- Joins a rover's wheel hub to its rim, and has to be light.
- Datum: the hub's mounting face, on the axle.
- Hub: flange 40 mm across, a 22 mm spigot 7 mm long, six M4 threads on a 32 mm circle.
- Rim: a ring of 202 mm inside diameter, 4 mm thick, with six evenly spaced radial holes for M4 screws, 4 mm outboard of the datum.
- The wheel's middle plane is 52 mm inboard of the datum. Ground load there is 190 N, with up to 95 N sideways at 118 mm radius. Jolts can double these.
- Drive torque peaks at 22 N m.
- Stones and sand must fall through it. Four a year.

The wheel's load acts well inboard of this disc, so it must resist tipping more than turning. 190 N on 56 mm and 95 N on 118 mm add up to about 22 N m. I cut it from 7.9 mm 6061-T6 plate by laser, with six spokes 10 mm wide. The most loaded spoke takes about a third of that moment, 7.3 N m, which is 70 MPa; a jolt makes it 140, still half of the yield.

The outside is 201.8 mm, an easy fit in the rim. The outer ring is only 7 mm wide, too little for the 9 mm threads that the rim's screws want. So each radial M4 hole lies in line with a spoke and runs on into it.

In the middle, a 44 mm disc covers the hub's flange. Its 22.2 mm hole centres on the spigot, and six 4.5 mm holes take the hub's screws. Fillets of 4 mm ease the spokes' roots. It is anodised red.

CAD program (build123d, mm):

```python
"""Spoke disc."""

import math
from build123d import *

T8 = 7.94
PITCH = {3: 0.5, 4: 0.7, 5: 0.8, 6: 1.0, 8: 1.25, 12: 1.0}
CLEAR = {3: 3.4, 4: 4.5, 5: 5.5, 6: 6.6, 8: 9.0}
EDGE = 0.4  # lead-in chamfer of turned pieces
RIM_D = 210
RIM_WALL = 4
SPOKES = 6
SPOKE_W = 10
SPOKE_PCD = 32
SPIGOT_D = 22
UP = (0, 0, 1)
STAND = (Align.CENTER, Align.CENTER, Align.MIN)
HANG = (Align.CENTER, Align.CENTER, Align.MAX)


def on(at, way=UP, x=None):
    """A place on a face: z points out of the material."""
    return Location(Plane(origin=at, x_dir=x, z_dir=way))


def spots(points, z=0, way=UP):
    return [on((x, y, z), way) for x, y in points]


def polar(r, angle, at=(0, 0)):
    return at[0] + r * math.cos(math.radians(angle)), at[1] + r * math.sin(math.radians(angle))


def bolts(count, pcd, z=0, way=UP, start=0, at=(0, 0)):
    return spots([polar(pcd / 2, start + 360 * k / count, at) for k in range(count)], z, way)


def boss(places, d, height):
    with Locations(*places):
        Cylinder(d / 2, height, align=STAND)


def holes(places, d, depth):
    with Locations(*places):
        Cylinder(d / 2, depth, align=HANG, mode=Mode.SUBTRACT)


def drilled(places, d, depth):
    """Blind holes that end in the drill's point."""
    shape = half_section([(0, 0), (0, -depth - d / 2 / math.tan(math.radians(59))), (d / 2, -depth), (d / 2, 0)], 0)
    with Locations(*places):
        add(Solid.revolve(shape, 360, Axis.Z), mode=Mode.SUBTRACT)


def blind_taps(places, d, depth):
    """The core hole goes two pitches deeper than the thread."""
    drilled(places, d - PITCH[d], depth + 2 * PITCH[d])
    holes(places, d, depth)


def half_section(points, edge=EDGE):
    """The (radius, z) outline of a round piece, anticlockwise, with its outer corners chamfered."""
    out = []
    for before, p, after in zip(points[-1:] + points, points, points[1:] + points[:1]):
        a, b = Vector(before) - Vector(p), Vector(after) - Vector(p)
        cut = min(edge, a.length / 3, b.length / 3)
        square = cut and p[0] > 0 and abs(a.dot(b)) < 1e-6 and b.cross(a).Z > 0
        out += [Vector(p) + a.normalized() * cut, Vector(p) + b.normalized() * cut] if square else [Vector(p)]
    return Face(Wire.make_polygon([(p.X, 0, p.Y) for p in out]))


def radial(count, r, z, start):
    return [on((*polar(r, a), z), (*polar(1, a), 0)) for a in (start + 360 * k / count for k in range(count))]


r = RIM_D / 2 - RIM_WALL - 0.1
with BuildPart() as disc:
    with BuildSketch(mode=Mode.PRIVATE) as gaps:
        Circle(r - 7)
        Circle(22, mode=Mode.SUBTRACT)
        with PolarLocations(r / 2, SPOKES, 30):
            Rectangle(r, SPOKE_W, mode=Mode.SUBTRACT)
        fillet(gaps.vertices(), 4)
    boss([Location()], 2 * r, T8)
    extrude(gaps.sketch, T8, dir=UP, mode=Mode.SUBTRACT)
    holes(spots([(0, 0)], T8), SPIGOT_D + 0.2, T8)
    holes(bolts(SPOKES, SPOKE_PCD, T8, start=30), CLEAR[4], T8)
    blind_taps(radial(SPOKES, r, T8 / 2, 30), 4, 9)

result = disc.part
```
